- Holds the reference ball on which a coordinate measuring machine checks its stylus.
- Heights are from the granite table's top, on the post's axis.
- Ball: ceramic, 25 mm, centre at 225. It has a flat at 213.5 and a blind hole of 4.1 from there up to 221.5.
- Base: a steel disc 100 across and 32 high with a 9 mm through hole. The post must clamp it to the table.
- Table: M8 thread, starting 0.3 below the top and 24 deep.
- The stylus touches the ball from above and all round its equator, with the probe upright or tilted, at about 0.1 N. The ball should move by less than 0.1 µm.
- Handled daily with damp hands.
- 300 a year.

Stiffness and access to the ball pull against each other, so the post is thick below and slender just under the ball. It is turned at both ends from 28 mm bright bar in 303 stainless, which resists damp hands; the middle keeps the bar's own surface.

The 28 shoulder sits on the base at height 32 and clamps it. The 8 mm shank below ends in an M8 thread that reaches 14 into the table.

Damp hands slip on a smooth 28 mm round, which alone would not surely clamp the base. So a 6.5 mm hole is drilled right across the 28 at height 60, and the post is tightened with a 6 mm bar; the hole adds less than 4% to the bending.

Above 171.5 the post narrows to 16, then tapers to 8 at the ball's flat. That clears the stylus round the equator. By bending alone the ball moves about 0.57 µm per newton, with the hole for the bar counted in, so a touch of 0.1 N shifts it by less than 0.06 µm.

A 4 mm pin, 7 long, centres the ball and leaves 1 mm at the hole's end for adhesive.

The part in build123d (millimetres):

```python
"""Ball post. Its M8 end goes through the base into the table."""

from build123d import *

BALL_D, BALL_Z, BALL_BASE = 25, 225, (100, 32)
BAR_HOLE_D, BAR_HOLE_Z = 6.5, 60


def outline(plane, points):
    """A sketch of a polygon; a third number rounds that corner."""
    with BuildSketch(plane) as sketch:
        with BuildLine():
            Polyline(*[p[:2] for p in points], close=True)
        make_face()
        for radius in {p[2] for p in points if len(p) > 2}:
            spots = [Vector(p[:2]) for p in points if p[2:] == (radius,)]
            fillet([v for v in sketch.vertices() if any((Vector(v) - s).length < 1e-6 for s in spots)], radius)
    return sketch.sketch


def turned(profile, mode=Mode.ADD):
    """A profile of (diameter, z) points, revolved about z."""
    revolve(outline(Plane.XZ, [(d / 2, *rest) for d, *rest in profile]), Axis.Z, mode=mode)


h, neck = BALL_BASE[1], BALL_Z - BALL_D / 2 + 1
with BuildPart() as post:
    turned([(0, -14), (6.6, -14), (8, -13.3), (8, h), (27, h), (28, h + 0.5), (28, neck - 42), (16, neck - 34), (8, neck), (4, neck), (4, neck + 7), (0, neck + 7)])
    with Locations(Pos(0, 0, BAR_HOLE_Z) * Rot(0, 90, 0)):  # right across, for the 6 mm bar that tightens the post
        Cylinder(BAR_HOLE_D / 2, 30, mode=Mode.SUBTRACT)

result = post.part
```
